This is the lower half of a drone's slide-in battery, 50,000 a year, which a thumb must release without tools and which must keep the pouch cells from being touched or pinched. In the drone's axes (z up, y aft) the pack runs on rails at z 22 in a bay 38 mm wide from y -16.4 to the open tail at about y 57; the hull's catch rib has its front face at y 45.3 and its top at z 21.8, with a thumb notch 17 mm wide behind y 46.5, and a lid is joined on at z 38.5. Inside go two stacked cells of 34 x 50 x 8 mm, with tabs 4 mm wide at x ±8 toward the nose, and a board of 34.2 x 17.1 x 0.8 mm at z 33.9 with 1.5 mm holes at (-14.4, -3) and (14, -11.6), a 12 mm wide socket facing the nose and a micro USB port on the +x side at y -4.6.

Release by thumb and shelter for the cells pull against each other, since a latch needs a gap in the floor. So the latch gets its own tunnel, shut off from the cells.

The tray is moulded in ABS with 1 mm walls, and one slide from the tail forms the tunnel. The latch is a tongue 15 mm wide, 24 mm long and 1.6 mm thick at its root, with a barb that overlaps the catch by 0.9 mm. Pressed until its tip meets the roof, 2.7 mm up, it lifts the barb by about 0.47 x 2.7 = 1.3 mm. The roof also limits the bending strain to 3 x 1.6 x 2.7 / (2 x 24²) = 1.1%, which ABS bears.

The cells lie on that roof and on ribs at z 26.3. A 0.9 mm bulkhead, slotted for the tabs, separates them from the board, which sits on four posts, two with pegs. A chamfer on the nose leads the pack into the bay.

The model, in FreeCAD:

```python
"""Battery tray."""

import math
import FreeCAD as App
import Part
from FreeCAD import Vector

WALL, THIN = 1.2, 1.0  # the hull's catch rib and the tunnel's front wall; the case's walls
DRAFT, BOSS_DRAFT = 1.0, 0.6
SEAM, RUN = 0.1, 0.2  # play at lips and notches, and of moulded running fits
BELLY = 19
EAR_TOP = 22
LATCH_NOTCH = (8.5, 46.5)  # half width, front edge
BAY_FRONT = -16.4
PACK_END = 60
PACK_CHAMFER = 1.5
PACK_PLAN = [(18.7, BAY_FRONT + 1, 2), (18.7, PACK_END - 3.4, 2), (0, PACK_END, 50)]
PACK_SPLIT = 38.5
CELL = (34, 50, 8)
CELL_Z = 26.3
CELL_TAB, BULKHEAD = (8, 4, 0.15), (3.3, 4.4)  # a cell's two tabs: x, width, thickness; the wall between cells and board
LATCH_ROOT = 30
LATCH_HALF = 7.5
LATCH_TIP = 54
LATCH_CATCH = 0.9
LATCH_THICK, LATCH_GAP, LATCH_DRAFT = 1.6, 1.5, 0.7  # the tongue and the room over it, at its root; toward the tip the draft thins the tongue and opens the room
LATCH_PAD, LATCH_FALL = LATCH_NOTCH[1] + 0.5, 0.6  # the thumb pad's front edge; the tongue's top falls by this from there to its tip
PACK_BOARD_Z = 33.9
PACK_PEGS = [(-14.4, -3), (14, -11.6)]
PACK_POSTS = [(-6.4, -10), (14.4, 0.2)]
USB_Y = -4.6
BOARD, PEG = 0.8, 1.5  # thickness, and the holes for locating pegs


def lean(height, draft=DRAFT):
    return abs(height) * math.tan(math.radians(draft))


def both(half):
    """An outline from its left half."""
    return [*half, *((-c[0], *c[1:]) for c in reversed(half) if c[0])]


def outline(corners, z=0.0, inset=0.0):
    """A closed wire at height z through corners (x, y) or (x, y, radius), drawn in by inset."""
    points = [Vector(c[0], c[1], z) for c in corners]
    pairs = list(zip(points, points[1:] + points[:1]))
    ways = [(b - a).normalize() for a, b in pairs]
    hand = math.copysign(1, sum(a.cross(b).z for a, b in pairs))
    ends = []
    for corner, point, before, after in zip(corners, points, ways[-1:] + ways, ways):
        turn = math.atan2(before.cross(after).z, before.dot(after))
        point = point + Vector(0, 0, hand).cross(before + after) * (inset / (1 + before.dot(after)))
        radius = max(corner[2] - inset * math.copysign(1, turn * hand), 0.3) if len(corner) > 2 and corner[2] else 0
        reach = radius * math.tan(abs(turn) / 2)
        start, end = point - before * reach, point + after * reach
        chord, bend = (start + end) * 0.5, math.cos(turn / 2)
        ends.append((start, chord + (point - chord) * (bend / (1 + bend)), end))
    edges = []
    for (start, middle, end), following in zip(ends, ends[1:] + ends[:1]):
        if (end - start).Length > 1e-6:
            edges.append(Part.Arc(start, middle, end).toShape())
        edges.append(Part.LineSegment(end, following[0]).toShape())
    return Part.Wire(edges)


def prism(corners, z0, z1, draft, inset=0.0):
    """An outline at z0, carried up or down to z1 and narrowing by the draft."""
    return Part.makeLoft([outline(corners, z0, inset), outline(corners, z1, inset + lean(z1 - z0, draft))], True, True)


def slab(x0, x1, y0, y1, z0, z1, draft):
    return prism([(x0, y0), (x1, y0), (x1, y1), (x0, y1)], z0, z1, draft)


def peg(x, y, z0, z1, d, draft=0.0):
    """A round boss or core pin of diameter d at z0, narrowing toward z1."""
    base, way = Vector(x, y, z0), Vector(0, 0, math.copysign(1, z1 - z0))
    if not draft:
        return Part.makeCylinder(d / 2, abs(z1 - z0), base, way)
    return Part.makeCone(d / 2, d / 2 - lean(z1 - z0, draft), abs(z1 - z0), base, way)


def boss(x, y, tip, root, d):
    """A post of diameter d at its tip, thickening toward its root."""
    return peg(x, y, tip, root, d, -BOSS_DRAFT)


def rib(x0, x1, y0, y1, tip, root):
    """A rib of this outline at its tip, thickening toward its root."""
    return slab(x0, x1, y0, y1, tip, root, -BOSS_DRAFT)


def across_x(profile, x0=-60, x1=60):
    """A side profile (y, z), carried from x0 to x1."""
    points = [Vector(x0, y, z) for y, z in profile]
    return Part.Face(Part.makePolygon(points + points[:1])).extrude(Vector(x1 - x0, 0, 0))


def mirrored(*shapes):
    """These shapes on the left and on the right."""
    return [twin for shape in shapes for twin in (shape, shape.mirror(Vector(0, 0, 0), Vector(1, 0, 0)))]


def pack_form(end, wall=0.0):
    """Half of the case, from its seam to this height; the chamfer on its nose leads it into the bay."""
    way, nose, chamfer_run = math.copysign(1, end - PACK_SPLIT), PACK_PLAN[0][1], PACK_CHAMFER + 0.3 + 1.42 * wall
    lead = across_x([(nose - 1, end - way * (chamfer_run + 1)), (nose + chamfer_run + 1, end + way), (nose - 1, end + way)])
    return prism(both(PACK_PLAN), PACK_SPLIT - way * wall, end - way * wall, DRAFT, wall).cut(lead)


def pack_ports():
    """Notches for the blade socket and for the mouth of a micro USB B socket, about 8 x 3."""
    z = PACK_BOARD_Z + BOARD
    return [slab(-6.1, 6.1, BAY_FRONT - 1, BAY_FRONT + 3, z - 0.1, PACK_SPLIT + 1, -2), slab(16.9, 21, USB_Y - 4.1, USB_Y + 4.1, z - 0.2, PACK_SPLIT + 1, -2)]


def latch_gap(y):
    """The top of the latch's tongue and the roof over it, at y."""
    rise, fall = lean(y - LATCH_ROOT, LATCH_DRAFT), LATCH_FALL * (y >= LATCH_TIP)
    return EAR_TOP + LATCH_THICK - rise - fall, EAR_TOP + LATCH_THICK + LATCH_GAP + rise


def latch_room(end):
    """The room between tongue and roof, from the root to this y; a slide forms it."""
    sections = []
    for y in (LATCH_ROOT, LATCH_PAD, LATCH_TIP, end):
        x = LATCH_HALF + 1 + lean(y - LATCH_ROOT, LATCH_DRAFT)
        z0, z1 = latch_gap(y)
        sections.append(Part.makePolygon([Vector(-x, y, z0), Vector(x, y, z0), Vector(x, y, z1), Vector(-x, y, z1), Vector(-x, y, z0)]))
    return Part.makeLoft(sections, True, True)


floor, catch, (x, width, _) = EAR_TOP + THIN, LATCH_NOTCH[1] - WALL - RUN, CELL_TAB
tray = pack_form(EAR_TOP).cut([pack_form(EAR_TOP, THIN), *pack_ports()])

# the latch is a tongue with a barb and a ribbed thumb pad, in a tunnel whose roof stops it and shuts off the cells
tunnel = rib(-LATCH_HALF - 2.3, LATCH_HALF + 2.3, LATCH_ROOT - WALL, PACK_END, CELL_Z, floor - 0.5)
tray = tray.fuse(tunnel.common(pack_form(EAR_TOP, THIN / 2))).removeSplitter()
tray = tray.cut(latch_room(PACK_END + 1))
gap = Part.makeBox(2 * LATCH_HALF + 2, PACK_END + 1 - LATCH_ROOT, LATCH_THICK + 0.1, Vector(-LATCH_HALF - 1, LATCH_ROOT, EAR_TOP))
tongue = Part.makeBox(2 * LATCH_HALF, LATCH_TIP - LATCH_ROOT + 1, LATCH_THICK + 0.1, Vector(-LATCH_HALF, LATCH_ROOT - 1, EAR_TOP))
tray = tray.cut(gap.cut(tongue))
low = EAR_TOP - RUN - LATCH_CATCH
barb = across_x([(catch - 3.4, EAR_TOP), (catch - 0.6, low), (catch, low), (catch, EAR_TOP)], -4, 4)
pad = slab(-LATCH_HALF, LATCH_HALF, LATCH_PAD, LATCH_TIP, EAR_TOP, BELLY + 0.5, 2)
tray = tray.fuse(barb).fuse(pad)
grips = []
for i in range(4):
    y = (LATCH_PAD + LATCH_TIP) / 2 + (i - 1.5) * 1.9
    grips.append(Part.makeBox(2 * LATCH_HALF - 1, 0.95, 0.5, Vector(-LATCH_HALF + 0.5, y - 0.95 / 2, BELLY)))
tray = tray.fuse(grips).removeSplitter()

# ribs under the cells, the bulkhead before them with slots for their tabs, and posts for the board
tray = tray.fuse(mirrored(rib(13.5, 14.3, BULKHEAD[1] - 0.2, 53, CELL_Z, floor - 0.5), rib(4, 4.8, BULKHEAD[1] - 0.2, LATCH_ROOT - 0.5, CELL_Z, floor - 0.5)))
slots = mirrored(slab(x - width / 2 - 0.5, x + width / 2 + 0.5, 0, 9, CELL_Z + CELL[2] / 2 - 0.5, PACK_SPLIT + 1, -2))
bulkhead = rib(-20, 20, BULKHEAD[0] + 0.1, BULKHEAD[1] - 0.1, PACK_SPLIT, floor - 0.5)
tray = tray.fuse(bulkhead.common(pack_form(EAR_TOP, THIN / 2)).cut(slots))
tray = tray.fuse([boss(*at, PACK_BOARD_Z, floor - 0.5, 2.4) for at in [*PACK_PEGS, *PACK_POSTS]])
tray = tray.fuse([peg(*at, PACK_BOARD_Z, PACK_BOARD_Z + 1.4, PEG - SEAM) for at in PACK_PEGS])

result = tray.removeSplitter()
Part.show(result)
```
